Design the foot that joins the right upright of a 3D printer's gantry to the printer's base; 200,000 are needed a year. Measure from the lead screw's axis, x outward, y back, z up from the table. The upright, 39 × 56 mm (x −18.5 to 20.5, y −23 to 33), stands at z = 39 and has M3 threads in its end at (−6.5, −17.5), (8.5, −17.5), (−13, 27.5) and (15, 27.5). The screw rests, through a coupling on the motor's shaft, on a 5 × 16 × 5 mm bearing from z = 39 and pushes down with up to 240 N; an 8 mm guide rod stands at (0, 20) from z = 38. A NEMA 17 motor hangs below, its flange at z = 35; it is through-bolted, so its four M3 screws, on a 31 mm square, come up through its body and need threads in the foot. The base has pads at z = 32 with M5 threads at x = −41.5 and −71.5, y = −15 and 25; between x = −76 and −43 its deck rises to z = 28. A cover fixes to the foot with one M3 screw from behind, at x = 2, z = 29.

Screw, rod, upright and motor all take their position from this part, so I make it one A380 die casting and machine its seats and M3 holes. Bearing and rod seats are bored from above, which keeps their 20 mm spacing true; the rod's boss rises to z = 48 and gives it 10 mm of grip.

Under the upright the plate is 4 mm thick. The motor's pilot recess leaves a 1.8 mm ledge below the bearing; 240 N shears it with 240 / (π × 16 × 1.8) = 2.7 MPa.

Inward, a hollow shelf with 3 mm walls reaches x = −82.5 and takes all four base screws. Each has a 14.6 mm boss down to z = 32, with the recess for its head cored in. The skirts are stepped up to z = 29 and 24 so that they clear the deck. Outer walls draft 1.5° and most cores 3°. A notch in the front edge lets the cover hook in, so one screw is enough behind.

The part in CadQuery (millimetres):

```python
"""Right foot."""

import cadquery as cq

CAST_DRAFT = 1.5
POCKET_DRAFT = 3  # cores in die castings
M3_PASS = 3.4
M3_SINK = 6.8
BEARING_GRIP = 0.01
LEAD_IN = 0.5  # chamfer at the mouth of a seat
PITCHES = {2: 0.4, 2.5: 0.45, 3: 0.5}
ROD_Y = 20
ROD_D = 8
ROD_FOOT = 38
ROD_BOSS = 48
COLUMN_IN, COLUMN_OUT, COLUMN_FRONT, COLUMN_BACK = -18.5, 20.5, -23, 33
COLUMN_FOOT = 39
COLUMN_R = 4
PORTS = [(-6.5, -17.5), (8.5, -17.5), (-13, 27.5), (15, 27.5)]  # screw ports
FOOT_PLATE, FOOT_TOP, FOOT_SKIRT, FOOT_REACH, FOOT_WALL = 35, 44, 18, -82.5, 3
FOOT_BOLTS = [(x, y) for x in (-41.5, -71.5) for y in (-15, 25)]  # M5 into the base
FOOT_COVER_SCREW, FOOT_LUG, FOOT_CATCH = (2, 29), 33.3, -17.1  # x, z and y at the back, x at the front
NEMA17_HOLES = 31
MOTOR_PILOT = 22


def rect(a0, a1, b0, b1, radius=0):
    sketch = cq.Sketch().push([((a0 + a1) / 2, (b0 + b1) / 2)]).rect(a1 - a0, b1 - b0).reset()
    return sketch.vertices().fillet(radius).reset() if radius else sketch


def discs(d, *centres):
    return cq.Sketch().push(centres or [(0, 0)]).circle(d / 2).reset()


def square(pitch, a=0, b=0):
    return [(a + i * pitch / 2, b + j * pitch / 2) for i in (-1, 1) for j in (-1, 1)]


def prisms(sketch, start, end, draft=0):
    """A sketch drawn along z, narrowing from start to end by the draft."""
    return cq.Workplane("XY", origin=(0, 0, start)).placeSketch(sketch).extrude(end - start, taper=draft)


def turned(*profile):
    """A solid about z, from points (diameter, z)."""
    return (
        cq.Workplane("XZ")
        .polyline([(d / 2, z) for d, z in profile])
        .close()
        .revolve(360, (0, 0, 0), (0, 1, 0))
    )


FRONT = (0, -1, 0)
DOWN = (0, 0, -1)
UP = (0, 0, 1)

POINT = 0.3  # height of a drill's point, in diameters


def drilled(d, depth, kind):
    """Diameter and depth of the drill that goes first."""
    if kind == "tap":
        return round(d - PITCHES[d], 2), depth + 2 * PITCHES[d]
    return d, depth


def bore(at, way, d, depth, kind="drill", sink=0):
    """The solid to cut for a bore that starts at a point and runs that way."""
    drill_d, drill_depth = drilled(d, depth, kind)
    mouth = [(sink, 0), (d, (sink - d) / 2)] if sink else [(d, 0)]
    step = [(d, depth), (drill_d, depth)] if drill_d < d else []
    tip = (0, drill_depth + (0 if kind == "flat" else POINT * drill_d))
    tool = turned((0, -0.5), (mouth[0][0], -0.5), *mouth, *step, (drill_d, drill_depth), tip)
    return cq.Workplane(obj=tool.val().moved(cq.Plane(origin=at, normal=way).location))


def seat(at, way, d, depth):
    """A bore with a lead-in, for what is pressed or fitted into it."""
    return bore(at, way, d, depth, "flat", round(d + 2 * LEAD_IN, 1))


def foot_casting():
    shelf = rect(FOOT_REACH, COLUMN_IN - 0.2, COLUMN_FRONT, COLUMN_BACK, 1.5)
    skirt = rect(FOOT_REACH, -22.5, COLUMN_FRONT, COLUMN_BACK, 1.5)
    column = rect(COLUMN_IN - 3, COLUMN_OUT, COLUMN_FRONT, COLUMN_BACK).vertices(">X").fillet(COLUMN_R).reset()
    inside = FOOT_REACH + FOOT_WALL, COLUMN_FRONT + FOOT_WALL, COLUMN_BACK - FOOT_WALL
    foot = (
        prisms(shelf, FOOT_PLATE, FOOT_TOP, CAST_DRAFT)
        .union(prisms(skirt, FOOT_PLATE, FOOT_SKIRT, CAST_DRAFT))
        .union(prisms(column, FOOT_PLATE, COLUMN_FOOT, CAST_DRAFT))
        .cut(prisms(rect(inside[0], -15, *inside[1:], 2), FOOT_SKIRT, FOOT_PLATE, 2))
        .cut(prisms(rect(inside[0] + 0.6, -22.5, inside[1] + 0.6, inside[2] - 0.6, 1.4), FOOT_PLATE, FOOT_TOP - FOOT_WALL, POCKET_DRAFT))
    )
    # the skirts are stepped to clear the base
    clearance = (
        cq.Workplane("XZ", origin=(0, COLUMN_BACK + 1, 0))
        .polyline([(-78, FOOT_SKIRT - 1), (-77, 29), (-42, 29), (-41.5, 24), (-20, 24), (-20, FOOT_SKIRT - 1)])
        .close()
        .extrude(COLUMN_BACK - COLUMN_FRONT + 2)
    )
    ribs = cq.Sketch().push([(x - 4.5, y) for x, y in FOOT_BOLTS[2:]]).rect(9, 9).reset()
    foot = (
        foot.cut(clearance)
        .union(prisms(discs(14.6, *FOOT_BOLTS), FOOT_TOP - FOOT_WALL, 32, 2))
        .union(prisms(ribs, FOOT_TOP - FOOT_WALL, 32, 2))
        .cut(prisms(discs(10, *FOOT_BOLTS), FOOT_TOP, FOOT_PLATE, POCKET_DRAFT))
        .cut(prisms(discs(5.8, *FOOT_BOLTS), FOOT_PLATE, 32, POCKET_DRAFT))
        .cut(prisms(discs(4.5, (-28, 24)), FOOT_TOP, FOOT_TOP - FOOT_WALL, POCKET_DRAFT))
        .union(prisms(rect(-30, COLUMN_IN - 0.5, COLUMN_BACK - 4, COLUMN_BACK - 0.3, 1), FOOT_TOP, FOOT_TOP + 6, CAST_DRAFT))
    )
    # seats of bearing, rod and motor, and the lug for the cover
    lug = rect(FOOT_COVER_SCREW[0] - 3.3, FOOT_COVER_SCREW[0] + 3.3, FOOT_LUG - 5.5, FOOT_LUG, 1)
    catch = rect(FOOT_CATCH - 4.1, FOOT_CATCH, COLUMN_FRONT - 1, COLUMN_FRONT + 1.3)
    return (
        foot.union(prisms(discs(22), COLUMN_FOOT, FOOT_TOP, CAST_DRAFT))
        .union(prisms(discs(13.5, (0, ROD_Y)), COLUMN_FOOT, ROD_BOSS, CAST_DRAFT))
        .union(prisms(lug, FOOT_PLATE, FOOT_COVER_SCREW[1] - 3.5, CAST_DRAFT))
        .cut(prisms(catch, FOOT_TOP, FOOT_PLATE, CAST_DRAFT))
        .cut(prisms(discs(15.2), FOOT_TOP, COLUMN_FOOT, POCKET_DRAFT))
        .cut(prisms(discs(12.4), COLUMN_FOOT, FOOT_PLATE, POCKET_DRAFT))
        .cut(prisms(discs(MOTOR_PILOT + 0.4), FOOT_PLATE, FOOT_PLATE + 2.2, POCKET_DRAFT))
        .cut(prisms(discs(7, (0, ROD_Y)), ROD_BOSS, ROD_FOOT + 0.5, POCKET_DRAFT))
    )


FOOT_SEATS = [
    seat((0, 0, FOOT_TOP), DOWN, 16 - BEARING_GRIP, FOOT_TOP - COLUMN_FOOT),
    seat((0, ROD_Y, ROD_BOSS), DOWN, ROD_D, ROD_BOSS - ROD_FOOT),
]
FOOT_BORES = [
    *(bore((x, y, FOOT_PLATE), UP, M3_PASS, 4.2, "drill", M3_SINK) for x, y in PORTS),
    *(bore((x, y, FOOT_PLATE), UP, 3, 5, "tap") for x, y in square(NEMA17_HOLES)),
    bore((FOOT_COVER_SCREW[0], FOOT_LUG, FOOT_COVER_SCREW[1]), FRONT, 3, 6.5, "tap"),
]


def make_right_foot():
    foot = foot_casting()
    for tool in FOOT_SEATS + FOOT_BORES:
        foot = foot.cut(tool)
    return foot


result = make_right_foot()
```
